A lever turns a square tube through 90°; this ring joins the two and runs in bearings. Datum: its downward thrust face.

- Tube: 160 × 160 × 8 mm, up to 1.6 mm oversize, corner radius about 10 mm. It comes from below, is welded on and ends at 59 mm. A 143 mm square slider passes through it.
- Bearings: two bronze rings with 248 mm bores. The lower one's lip, open to 232 mm, carries the thrust face; the upper one's lip is at 62.5 mm.
- Lever: 20 mm thick, centred at 25 mm, bearing on a 115 mm radius. Two M8 screws at 38.5° and 71° hold it, and a 10 mm dowel at 53° carries the torque. Angles count clockwise from above, from the middle of one of the tube's sides.
- Torque: 865 N m. No lifting load.
- Open to weather at the lever; 150 a year.

Two bearing journals with a lever between them make this a turned ring, in S355 because it is welded to the tube.

The tube's corners reach a radius of 109 mm, and the ring's bore is 204 mm. Only the corners therefore meet it, in four notches milled to a 162 mm square for the largest tube. A 3 mm lip above the notches stops the tube's end at 59 mm.

Below the thrust face a 230 mm hub runs on for 10 mm, which keeps the lower welds off that face. A groove 21.2 mm wide, cut to a 230 mm diameter, seats the lever. Its dowel carries 7.5 kN, or 96 MPa in shear.

Four 6.6 mm holes clamp the ring while the notches are milled. Those notches then locate the jig for the lever's holes. Journals and thrust face are finished after welding, which would otherwise leave them out of round.

CAD program (FreeCAD, mm):

```python
"""Rotor."""

import FreeCAD as App
import Part
from FreeCAD import Vector
from math import cos, radians, sin

SWING = 90
SIDES = (0, 90, 180, 270)
BREAK = 0.5  # the chamfer on cut edges that a hand meets
TUBE_SEAT, TUBE_SEAT_R = 162, 10.5  # the notches' square, for the largest tube; the welding fixture centres the tube by its inside
LEVER_Z = 100
SLOT_END = 37
ROTOR_AT, ROTOR_L, ROTOR_D, ROTOR_BORE = 75, 62, 248, 204
ROTOR_HUB_D, ROTOR_HUB_L = 230, 10  # keeps the lower welds off the thrust face
ROTOR_LIP = 3  # the turning tube's corners butt on it
ROTOR_CLAMP_CIRCLE, ROTOR_CLAMP_HOLE_D = 217, 6.6  # it is screwed down by these while its notches are milled
LEVER_T, LEVER_SEAT = 20, 115
ROTOR_OUT = [(ROTOR_HUB_D - 2, -ROTOR_HUB_L), (ROTOR_HUB_D, 1 - ROTOR_HUB_L), (ROTOR_HUB_D, 0), (ROTOR_D - 2.3, 0), (ROTOR_D - 0.3, 1), (ROTOR_D - 0.3, ROTOR_L - 1), (ROTOR_D - 2.3, ROTOR_L)]
ROTOR_IN = [(ROTOR_BORE + 2, -ROTOR_HUB_L), (ROTOR_BORE, 1 - ROTOR_HUB_L), (ROTOR_BORE, ROTOR_L - 1), (ROTOR_BORE + 2, ROTOR_L)]
GROOVE_ROOT, GROOVE_Z, GROOVE_WIDTH = 2 * LEVER_SEAT, LEVER_Z - ROTOR_AT - LEVER_T / 2 - 0.6, LEVER_T + 1.2
LEVER_SCREWS = (38.5, 71)  # angles
LEVER_SCREW_D, LEVER_SCREW_THREAD = 8, 16  # M8, tapped through into the bore
LEVER_FAR = 180 - SLOT_END - SWING  # the dowel's angle
DOWEL_D, DOWEL_DEPTH = 10, 14.5


def polar(angle, r, z=0):
    """The point at radius r and that angle, at height z."""
    return Vector(r * sin(radians(angle)), r * cos(radians(angle)), z)


def half_section(outside, inside):
    """The face that is revolved: both lists give (diameter, z) from the lower end up."""
    points = [Vector(d / 2, 0, z) for d, z in outside + inside[::-1]]
    return Part.Face(Part.makePolygon(points + points[:1]))


def radial_hole(angle, d, depth):
    """The room of a hole from the lever's seat inward, begun 1 above the curved face."""
    return Part.makeCylinder(d / 2, depth + 1, polar(angle, LEVER_SEAT + 1, LEVER_Z - ROTOR_AT), polar(angle, -1))


# The lever's groove, with its chamfered rims
rim = ROTOR_D - 0.3
groove_top = GROOVE_Z + GROOVE_WIDTH
groove = [
    (rim, GROOVE_Z - BREAK),
    (rim - 2 * BREAK, GROOVE_Z),
    (GROOVE_ROOT, GROOVE_Z),
    (GROOVE_ROOT, groove_top),
    (rim - 2 * BREAK, groove_top),
    (rim, groove_top + BREAK),
]
section = half_section(ROTOR_OUT[:5] + groove + ROTOR_OUT[5:], ROTOR_IN)
part = section.revolve(Vector(0, 0, 0), Vector(0, 0, 1), 360)

# Four notches take the turning tube's corners
notch_l = ROTOR_L + ROTOR_HUB_L
notches = Part.makeBox(TUBE_SEAT, TUBE_SEAT, notch_l, Vector(-TUBE_SEAT / 2, -TUBE_SEAT / 2, ROTOR_L - ROTOR_LIP - notch_l))
corners = [e for e in notches.Edges if abs(e.Vertexes[0].Z - e.Vertexes[-1].Z) > 1]
notches = notches.makeFillet(TUBE_SEAT_R, corners)
part = part.cut(notches)

holes = [
    Part.makeCylinder(ROTOR_CLAMP_HOLE_D / 2, ROTOR_L + ROTOR_HUB_L + 2, polar(angle, ROTOR_CLAMP_CIRCLE / 2, -ROTOR_HUB_L - 1))
    for angle in SIDES
]
holes += [radial_hole(angle, LEVER_SCREW_D, LEVER_SCREW_THREAD) for angle in LEVER_SCREWS]
holes.append(radial_hole(LEVER_FAR, DOWEL_D, DOWEL_DEPTH))
for hole in holes:
    part = part.cut(hole)

result = part.removeSplitter()
Part.show(result)
```
